Under a fixed cam plate, gripper cranks sweep past at 5 rpm, hanging to 18.2 mm below its underside, and this guard must keep fingers from being drawn in behind them; one a year, rinsed daily. Seen from above, the cranks reach in to 117 mm radius from -28° to 128°, 140 mm from 167° to 200°, 123 mm from 230° to 248° and from -53° to -45°, and 137 mm from -92° to -67°, with smooth ramps between. No. 8-32 threads in the cam lie at 104 mm radius at 0°, ±71° and ±142°, and at 180° a gearbox flange, 64 mm wide and reaching out to 134 mm, hangs from a 6 mm drive plate that spans 70 to 130 mm out and 50 mm to each side, and slides 2 mm in and out.

A plain round wall would leave a wide gap wherever the cranks swing out. This wall follows them instead, at radii of 112.5, 118.5, 132 and 136.5 mm, 3.5 to 5 mm inside their path there, with the same smooth ramps. No crank then passes a fixed edge that could trap a finger.

It reaches 17 mm down, past the cranks' plates and nuts, so that only their bolts' tips hang lower, and starts 2 mm below the cam so that rinse water drains. The wall is 2.4 mm thick, stiffened by an 8 mm lip along its lower edge. Five 12 mm legs with webs take the screws.

At the gearbox the ring is open, and its ends stop 1 mm from the flange. A pocket clears the drive plate by 3 mm, for its 2 mm of travel. One piece of this shape suits nylon powder printing, which needs no tool.

The model, in CadQuery:

```python
"""Cam skirt. It hangs under the cam, and its ends meet the gearbox's flange."""

import math
import cadquery as cq

NO8_CLEAR = 4.5  # 8-32 UNC
CAM_EJECT_R = 134
CAM_DWELLS = (("gripping", -28, 128), ("ejecting", 167, 200), ("loading", 230, 248), ("wide", -92, -67), ("loading", -53, -45))  # anticlockwise
CAM_FOOT_RATIO = 3  # of a ramp's two radii, hollow foot to nose
DRIVE_TRAVEL = 4
CHAIN_CENTRES = 112.25
GEARBOX_W = 44
GEARBOX_L = 64
DRIVE_PLATE_HALF = ((-18, 28), (4, 50), (42, 50), (42, 22), (GEARBOX_W / 2, 22))  # half the drive plate's outline, from the gearbox's axis
SKIRT_RADII = {"gripping": 112.5, "loading": 118.5, "wide": 132, "ejecting": 136.5}  # the cranks reach further in when the grippers are shut
GUARD_H = 17
SKIRT_GAP = 2
SKIRT_PLAY = 1
GUARD_WALL, GUARD_LIP, GUARD_LEG_D, GUARD_LEG_R, GUARD_WEB = 2.4, 8, 12, 104, 6
SKIRT_ANGLES = range(-142, 143, 71)


def polar(radius, angle):
    return radius * math.cos(math.radians(angle)), radius * math.sin(math.radians(angle))


DRIVE_PLATE_CORNERS = [*[(x, -y) for x, y in DRIVE_PLATE_HALF], *reversed(DRIVE_PLATE_HALF)]


def ramp_joint(*ends):
    """Where a ramp's hollow foot meets its nose. ends: radius and angle of the two dwells that it joins."""
    (low, low_angle), (high, high_angle) = sorted(ends)
    k, cos = CAM_FOOT_RATIO, polar(1, high_angle - low_angle)[0]
    a, b, c = 2 * k * (1 - cos), high - k * low + cos * (k * high - low), math.dist(*[polar(*end) for end in ends]) ** 2
    nose = (math.sqrt(b * b + a * c) - b) / a
    centres = zip(polar(low + k * nose, low_angle), polar(high - nose, high_angle))
    return tuple((foot + k * tip) / (k + 1) for foot, tip in centres)


def track(radii, z):
    """The cam's dwells at these radii, and the ramps between them, drawn at height z."""
    first_state, first_start, _ = CAM_DWELLS[0]
    outline = cq.Workplane("XY", origin=(0, 0, z)).moveTo(*polar(radii[first_state], first_start))
    for (state, start, end), (next_state, next_start, _) in zip(CAM_DWELLS, CAM_DWELLS[1:] + CAM_DWELLS[:1]):
        joint = ramp_joint((radii[state], end), (radii[next_state], next_start))
        outline = (
            outline.threePointArc(polar(radii[state], (start + end) / 2), polar(radii[state], end))
            .tangentArcPoint(joint, relative=False)
            .tangentArcPoint(polar(radii[next_state], next_start), relative=False)
        )
    return outline.close()


def fence(radii, angles, gap):
    """A wall with a stiffening lip, on legs that stand on the cam's face at z = 0."""
    legs = [polar(GUARD_LEG_R, a) for a in angles]
    wall = cq.Workplane("XY").pushPoints(legs).circle(GUARD_LEG_D / 2).extrude(-GUARD_H)
    for z, width in ((gap, GUARD_WALL), (GUARD_H - GUARD_WALL, GUARD_LIP)):
        hollow = track(radii, -z).offset2D(-width).extrude(z - GUARD_H)
        for a in angles:  # a web from each leg to the wall
            web = (
                cq.Workplane("XY")
                .box(GUARD_LEG_R, GUARD_WEB, GUARD_H, centered=(False, True, False))
                .translate((GUARD_LEG_R, 0, -GUARD_H))
                .rotate((0, 0, 0), (0, 0, 1), a)
            )
            hollow = hollow.cut(web)
        wall = wall.union(track(radii, -z).extrude(z - GUARD_H).cut(hollow))
    holes = cq.Workplane("XY").pushPoints(legs).circle(NO8_CLEAR / 2).extrude(-GUARD_H)
    return wall.cut(holes)


gearbox = (
    cq.Workplane("XY", origin=(-CAM_EJECT_R, 0, 0))
    .rect(GEARBOX_W, GEARBOX_L + 2 * SKIRT_PLAY)
    .extrude(-GUARD_H)
)
drive_plate = (  # the way for the drive plate
    cq.Workplane("XY", origin=(-CHAIN_CENTRES, 0, 0))
    .polyline(DRIVE_PLATE_CORNERS)
    .close()
    .offset2D(DRIVE_TRAVEL / 2 + SKIRT_PLAY)
    .extrude(-GUARD_H)
)
skirt = fence(SKIRT_RADII, SKIRT_ANGLES, SKIRT_GAP).cut(gearbox).cut(drive_plate)

result = skirt
```
